At each side of a driverless truck, an upright wall joins the base plate (top at z = 35) to the deck (underside at z = 280) and carries what hangs in the front corner. Two per truck, one for each hand: 2,000 a year. x counts from the truck's centre line, z from the floor.

It carries:
- a castor module, by four M8 screws at x = 178 and 302, z = 183 and 213. On its bump stop the castor pushes up with 2.45 kN, up to 107 mm ahead of the wall as its wheel swivels;
- a front scanner, by two M5 at x = 338 and 366, z = 142;
- a rear scanner, by two M5 at x = 326 and 354, z = 252. Its 6 mm lead passes forward near x = 389, z = 250;
- the end of a removable bumper beam, x = 395 to 416.5, z = 74 to 94, which slides in from the front.

A post stands at x = 417, and the steered drive needs the room inside x = 130.

The castor sets the thickness: 2.45 kN at 107 mm is a moment of 262 N m on four M8 screws. In 10 mm S355 each thread has 1.25 diameters of engagement, so no nuts are needed behind the wall.

The plate is laser-cut, 272 mm wide and 245 mm high, and fills the height between base plate and deck, so that it can be welded to both. The threads are tapped in a jig. All of them go right through, so the same piece, turned over, serves the other side.

The beam's end stands in a notch open to the outer edge. The notch is 22 mm high for a 20 mm beam and starts 1 mm inside it, so the beam slides in despite the tolerance of the welded frame. A 16 mm hole passes the scanner's lead.

The model, in CadQuery:

```python
"""Lower bulkhead."""

import cadquery as cq

BEAM_Z = 74
BEAM_PLAY = 1
BEAM_LEG_X = 395
LEG_X = 340
HEAVY, LIGHT = 20, 10  # plate thicknesses
BASE_Z = 15
BASE_TOP = BASE_Z + HEAVY
DECK_TOP = 300
DECK_UNDER = DECK_TOP - HEAVY
POST_W = 45
LOWER_BULK_X = (140, 412)
RISER_X = 393
CASTOR_X = 240
CASTOR_H = 112
CARRIER_T = 12
BUMP = 8
GUIDE_COLLAR_H = 3
BUSH_FLANGE_T = 3
SHELF_H = 120
SHELF_Z = CASTOR_H + CARRIER_T + GUIDE_COLLAR_H + BUMP + BUSH_FLANGE_T
SHELF_SCREWS = [(x, SHELF_H / 2 + z) for x in (-62, 62) for z in (-15, 15)]
SCANNER_H = 54
FRONT_SCANNER, REAR_SCANNER = (352, -268, 54), (LEG_X, -33, 164)  # the top of each head
SCAN_LEAD_WAY = (RISER_X - 4, 250)
BRACKET_BOLT_X = 14
BRACKET_BOLT_Z = 34
SIDES = (1, -1)
BRACKET_BOLTS = [(x + side * BRACKET_BOLT_X, z + SCANNER_H + BRACKET_BOLT_Z) for x, _, z in (FRONT_SCANNER, REAR_SCANNER) for side in SIDES]
BEAM_MID = BEAM_Z + HEAVY / 2


def make_lower_bulkhead():
    """Carries a castor, two scanners and an end of the bumper beam; drawn with z along y. The left side takes it turned over."""
    beam_way = (
        cq.Workplane("XY", origin=(BEAM_LEG_X - BEAM_PLAY, BEAM_MID, 0))
        .box(POST_W, HEAVY + 2 * BEAM_PLAY, LIGHT, centered=(False, True, False))
        .edges("|Z")
        .fillet(BEAM_PLAY)
    )
    wall = (
        cq.Workplane("XY", origin=(LOWER_BULK_X[0], BASE_TOP, 0))
        .box(LOWER_BULK_X[1] - LOWER_BULK_X[0], DECK_UNDER - BASE_TOP, LIGHT, centered=False)
        .cut(beam_way)
    )
    for d, places in ((8, [(CASTOR_X + x, SHELF_Z + z) for x, z in SHELF_SCREWS]), (5, BRACKET_BOLTS), (16, [SCAN_LEAD_WAY])):
        wall = wall.faces(">Z").workplane(origin=(0, 0, 0)).pushPoints(places).hole(d)
    return wall


result = make_lower_bulkhead()
```
